Two power devices sit side by side against the wall of a supply, and one part has to press both onto it with 210 N each.

The datum is the clamp screw's axis, on the plane of the covered devices' front faces; x runs along the wall and y up it. The devices are centred at x ±11.5. In their soft covers they reach x ±19.95, and their bodies run from y -7.1 to 13.9. The M3 screw comes through the wall between them and ends 4.6 beyond the front plane. It is driven from outside, where nobody can hold the part inside.

There is 9.5 of room in front of the plane and 5.9 behind it, beside the devices. Other components begin at x ±22.5.

In one of the two places a 0.3 leaf spring lies underneath. It has windows 3 wide and 8.32 high at x ±20.43, and this part must keep it in line.

Each supply uses two, so 200,000 a year. They see warm cabinet air.

A flat strip cannot do this job. The screw pulls at the middle and the devices push back 11.5 mm either side, so a strip 14 x 1.52 with a 3 mm hole would see 210 x 11.5 / 4.2 = 575 MPa. Turning up both long edges to 6.5 makes a channel with a section modulus of about 26.5 mm³ at the hole. The stress falls to 210 x 11.5 / 26.5 = 91 MPa, and DC01 steel yields at 140 or more.

The base runs on past the channel at each end and bends down into a tab outside each device, 0.1 clear of its cover. When the screw is driven, the tabs meet the covers and stop the bar turning. They are 7.92 wide, the flat left between the channel's bends, and pass through the spring's windows to hold it in line.

A drawn collar makes the M3 thread 2.82 deep, between five and six turns, where plain sheet gives three. The bar comes from a progressive die, then is tumbled so no burr cuts the soft covers, and zinc plated against rust.

CAD program (CadQuery, mm):

```python
"""Clamp bar."""

import cadquery as cq

M3 = 3
CORNER_R = 0.8
COLLAR_H = 1.3
DEVICE = (15.9, 21, 5)
DEVICE_SPREAD = 23
CAP_T = 0.5
CLAMP_L, CLAMP_W, CLAMP_H, CLAMP_T = 28, 14, 6.5, 1.52  # its screw, at 0.35 N m, puts 210 N on each device
CLAMP_TAB_W, CLAMP_TAB_H, CLAMP_TAB_R, CLAMP_PLAY = CLAMP_W - 4 * CLAMP_T, 6, CLAMP_T / 2, 0.1
CLAMP_SPAN = DEVICE_SPREAD + DEVICE[0] + 2 * (CAP_T + CLAMP_PLAY + CLAMP_T)


def channel(plane, width, height, thickness, radius=None):
    """Section of a U, bent with an inner radius of one thickness unless another is given."""
    bend = (radius or thickness) + thickness
    x = width / 2
    return (
        cq.Workplane(plane)
        .moveTo(-x, height)
        .lineTo(-x, bend)
        .tangentArcPoint((-x + bend, 0), relative=False)
        .lineTo(x - bend, 0)
        .tangentArcPoint((x, bend), relative=False)
        .lineTo(x, height)
        .lineTo(x - thickness, height)
        .lineTo(x - thickness, bend)
        .tangentArcPoint((x - bend, thickness), relative=False)
        .lineTo(-x + bend, thickness)
        .tangentArcPoint((-x + thickness, bend), relative=False)
        .lineTo(-x + thickness, height)
        .close()
    )


def tapped_collar(part, thread, thickness, height):
    collar = cq.Workplane("XY").circle((thread + thickness) / 2).extrude(thickness + height)
    bore = cq.Workplane("XY").circle(thread / 2).extrude(thickness + height)
    return part.union(collar).cut(bore)


bar = channel("YZ", CLAMP_W, CLAMP_H, CLAMP_T).extrude(CLAMP_L / 2, both=True)

# a tab outside each device keeps the bar from turning
tab_plane = cq.Plane(origin=(0, 0, CLAMP_T), xDir=(1, 0, 0), normal=(0, 1, 0))
tabs = channel(tab_plane, CLAMP_SPAN, CLAMP_TAB_H, CLAMP_T, CLAMP_TAB_R).extrude(CLAMP_TAB_W / 2, both=True)

# The edges across the sheet's thickness at the free corners of the walls and tabs
bar = bar.union(tabs).edges("(>Z and |Y) or (<Z and |X)").fillet(CORNER_R)
bar = tapped_collar(bar, M3, CLAMP_T, COLLAR_H)

result = bar
```
